The gears and chains of a wood feeder lie open at the back of its housing. A cover must keep fingers out and dust off, and come away without tools for a gear change.

Housing rim, seen from the front, from its lower left corner:

- 431.5 mm wide, 189.5 mm high.
- The left side is straight to 50 mm up, then curves to the top at x = 39.5, where the corner is rounded to R8.
- The top is level to x = 148.5, then slopes to 118 mm high at the right side, with R30 where the slope starts and R112 at its end.
- From x = 264.5 to 289.5 the rim steps forward by 25 mm, at 45 degrees.
- Two posts end level with the rim at (40.5, 42) and (372.5, 54), tapped M6 for hand knobs.
- The rim is 3.4 mm wide. Inside it, two gear shafts turn at (142.5, 126) and (92.6, 96.5); their ends lie 0.8 mm below the rim.

No load but handling. 3,000 a year.

The rim is flat apart from one step, so a single sheet with two bends follows it. I take 1.5 mm DC01, laser-cut, bent twice by 45 degrees and powder-coated. At this size and with no load, that is stiff enough between two screws. A push of 50 N in the middle bends it in by about 0.185 × 50 × 183² / (210,000 × 1.5³) = 0.44 mm, which stays clear of the shaft ends; over 90 N it would rub on them. A moulded cover would need a tool over 430 mm long for the same simple shape.

The inside bend radius is 2 mm, easy for this sheet. The bends are set 1.5 mm to the right of the rim's own corners. That keeps the bend's radius off the rim's sharp corner, but holds the sloping part 1.5 × sin 45° = 1.1 mm off the rim. No finger passes there, but fine dust would. So a strip of soft closed-cell foam tape, 2 mm thick, 6 mm wide and 36 mm long, is stuck on the inside along the upper edge of the slope, and another along the lower. The rim squeezes them to about half, which closes the slit.

The outline follows the housing's but lies 1 mm inside it, so no sheet edge stands out where a sleeve or hand could catch. The lower corners are rounded to 2 mm for the same reason, and the cut edges are deburred, because this part is handled at each gear change.

The two screw holes are 7 mm for M6. The spare millimetre takes up errors in the bends, which lie between the holes.

Two M6 x 12 socket screws with washers hold the cover, not hand knobs. Nothing stops the motor when the cover comes off, so with knobs fingers could reach turning gears. The EU's machinery rules allow a guard to open without tools only with an interlock. The same rules want such screws to stay on the cover when it comes off: an O-ring 5 x 1.5 on each thread, behind the sheet, keeps them there. I ask the posts' designer for a recess for it in each post's end, 10 mm wide and 2 mm deep. Past washer, sheet and recess, 12 - 1.6 - 1.5 - 2 = 6.9 mm of thread still holds in the post.

So the need to open the cover without tools is missed: it takes a 5 mm hex key, besides the spanner for the gears' own nuts. No cover can meet that need alone and still keep fingers out. The feeder would have to get an interlock that stops the motor and doesn't let it restart by itself when the cover goes back; then knobs could go in the same holes. The lead engineer must choose between the key and the interlock. Without an interlock, the screws stay.

CAD program (OpenSCAD, mm):

```openscad
// Back cover, in its place on the housing's rim. x runs to the right seen from the front, y to the back, z up; the rim's lower left corner lies at x = -80.5, z = 26.

$fn = 96;
eps = 0.01;

RIM_Y = [188, 163]; // the back is deeper behind the gearbox
RIM_X = [184, 209];
HOUSING_X = [-80.5, 351];
HOUSING_Z = [26, 215.5];
SHOULDER_Z = 76; // where the left wall starts to curve
SHOULDER_X = -41; // where it meets the top
SLOPE_X = 68;
SLOPE_END_Z = 144;
TAIL_R = 112;
SLOPE_R = 30;
SHOULDER_R = 8;
SHEET_T = 1.5;
STAY_AT = [[-40, 68], [292, 80]];

BACK_BEND_R = 2;
BACK_CORNER_R = 2;
BACK_INSET = 1;
BACK_SHIFT = 1.5; // foam tape closes the slit that the shift leaves along the slope
SCREW_HOLE = 7;

function bearing_to(a, b) = atan2(b[1] - a[1], b[0] - a[0]);

function arc(centre, r, from, to, steps = 64) =
    [for (i = [0:steps]) let (a = from + (to - from) * i / steps) centre + r * [cos(a), sin(a)]];

// A hole along y, at [x, z].
module bore(d, at, y0, y1) {
    translate([at[0], y1, at[1]])
        rotate([90, 0, 0])
            cylinder(d = d, h = y1 - y0);
}

// The housing's outline at its back, set in, with its lower corners rounded. Its x is x, its y is z.
module back_cover_plan() {
    x0 = HOUSING_X[0];
    x1 = HOUSING_X[1];
    foot = HOUSING_Z[0];
    top = HOUSING_Z[1];

    // the tail and the slope's upper end
    turn = bearing_to([x1, SLOPE_END_Z], [SLOPE_X, top]) - 90;
    tail = [x1 - TAIL_R, SLOPE_END_Z - TAIL_R * tan(turn / 2)];
    slope = [SLOPE_X - SLOPE_R * tan((90 - turn) / 2), top - SLOPE_R];

    // the left wall's curve starts upright and runs to the shoulder
    dx = SHOULDER_X - x0;
    dz = top - SHOULDER_Z;
    wall_r = (dx * dx + dz * dz) / (2 * dx);
    wall = [x0 + wall_r, SHOULDER_Z];
    shoulder = [
        wall[0] - sqrt(pow(wall_r - SHOULDER_R, 2) - pow(dz - SHOULDER_R, 2)),
        top - SHOULDER_R
    ];
    shoulder_end = bearing_to(wall, shoulder);

    corner = BACK_INSET + BACK_CORNER_R;
    polygon(concat(
        arc(tail, TAIL_R - BACK_INSET, 0, turn),
        arc(slope, SLOPE_R - BACK_INSET, turn, 90),
        arc(shoulder, SHOULDER_R - BACK_INSET, 90, shoulder_end),
        // the shoulder's last point is the wall's first
        [for (i = [1:64])
            let (a = shoulder_end + (180 - shoulder_end) * i / 64)
            wall + (wall_r - BACK_INSET) * [cos(a), sin(a)]],
        arc([x0 + corner, foot + corner], BACK_CORNER_R, 180, 270, 24),
        arc([x1 - corner, foot + corner], BACK_CORNER_R, 270, 360, 24)
    ));
}

// The space in front of the sheet, seen from above, with the bends rounded.
module back_inside() {
    outer_r = BACK_BEND_R + SHEET_T;
    offset(r = -outer_r) offset(delta = outer_r)
        offset(r = BACK_BEND_R) offset(delta = -BACK_BEND_R)
            translate([BACK_SHIFT, 0])
                polygon([
                    [-120, 100],
                    [-120, RIM_Y[0]],
                    [RIM_X[0], RIM_Y[0]],
                    [RIM_X[1], RIM_Y[1]],
                    [400, RIM_Y[1]],
                    [400, 100]
                ]);
}

module edge() {
    difference() {
        offset(r = SHEET_T) back_inside();
        back_inside();
    }
}

difference() {
    intersection() {
        linear_extrude(240) edge();
        translate([0, 200, 0])
            rotate([90, 0, 0])
                linear_extrude(50) back_cover_plan();
    }
    for (p = STAY_AT)
        bore(SCREW_HOLE, p, 150, 200 + eps);
}
```
